Two powered pipe swivels aim a water cannon, and each needs a ring that tells its switches and stops where the travel ends. The ring belongs to the 76.1 mm stainless pipe, directly under an 80 mm collar; take its top face as zero. Two 12 mm inductive switches in the housing, with a range of 4 mm, look down from 5.5 mm, 72 mm from the axis. A fixed stop, 67 mm from the axis, hangs between 1 and 9 mm. The ring must carry trip targets and stop pieces that a fitter can move in steps of about 10 degrees. A plastic dust ring, 100 to 116 mm in diameter with six M4 threads on 108 mm, stands on it, and water caught inside that must run out. If a switch fails, the motor drives into the stop with 168 N m. Yearly need: 200.

168 N m at 67 mm radius is 2,500 N on one stop piece. An M6 bolt through a 5 mm plate takes that: the hole's edge sees 2,500 / (6 × 5) = 83 MPa.

So the ring is a flat plate with 36 holes of 6.2 mm on a 134 mm circle, one every 10 degrees. The same hexagon bolts serve as switch targets and stops, and moving them resets the travel. Their 4 mm heads pass 1.5 mm under the switches. The 148 mm outside diameter gives the nuts full seating.

Six 5 mm holes on 108 mm take the dust ring's screws. Six 6 mm holes on 92 mm, inside the dust ring, are drains.

All features are flat, so the laser cuts the whole part. 304 suits the wet and welds to the pipe, over which the 76.4 mm bore slides up to the collar.

CAD program (build123d, mm):

```python
"""Limit ring. Its underside lies at z = 0; its top face, the brief's zero, at z = 5."""

import math
from build123d import *

PIPE_D = 76.1
DUST_PCD, DUST_SCREWS, DRAIN_PCD = 108, 6, 92
LIMIT_D, LIMIT_T, LIMIT_PCD, LIMIT_HOLES = 148, 5, 134, 36


def turn(point, angle):
    c, s = math.cos(math.radians(angle)), math.sin(math.radians(angle))
    return (point[0] * c - point[1] * s, point[0] * s + point[1] * c)


def ring_of(diameter, count, start=0):
    return [turn((diameter / 2, 0), start + 360 * k / count) for k in range(count)]


UP, DOWN = (Align.CENTER, Align.CENTER, Align.MIN), (Align.CENTER, Align.CENTER, Align.MAX)


def holes(plane, points, d, depth):
    """Holes that go into the plane, against its normal."""
    with Locations(*[Location(plane) * Pos(*p) for p in points]):
        Cylinder(d / 2, depth, align=DOWN, mode=Mode.SUBTRACT)


def top(z):
    return Plane.XY.offset(z)


DUST_BOLTS = ring_of(DUST_PCD, DUST_SCREWS)

with BuildPart() as part:
    Cylinder(LIMIT_D / 2, LIMIT_T, align=UP)
    holes(top(LIMIT_T), [(0, 0)], PIPE_D + 0.3, LIMIT_T)
    holes(top(LIMIT_T), ring_of(LIMIT_PCD, LIMIT_HOLES), 6.2, LIMIT_T)
    holes(top(LIMIT_T), DUST_BOLTS, 5, LIMIT_T)
    holes(top(LIMIT_T), ring_of(DRAIN_PCD, DUST_SCREWS, 30), 6, LIMIT_T)  # drains

result = part.part
```
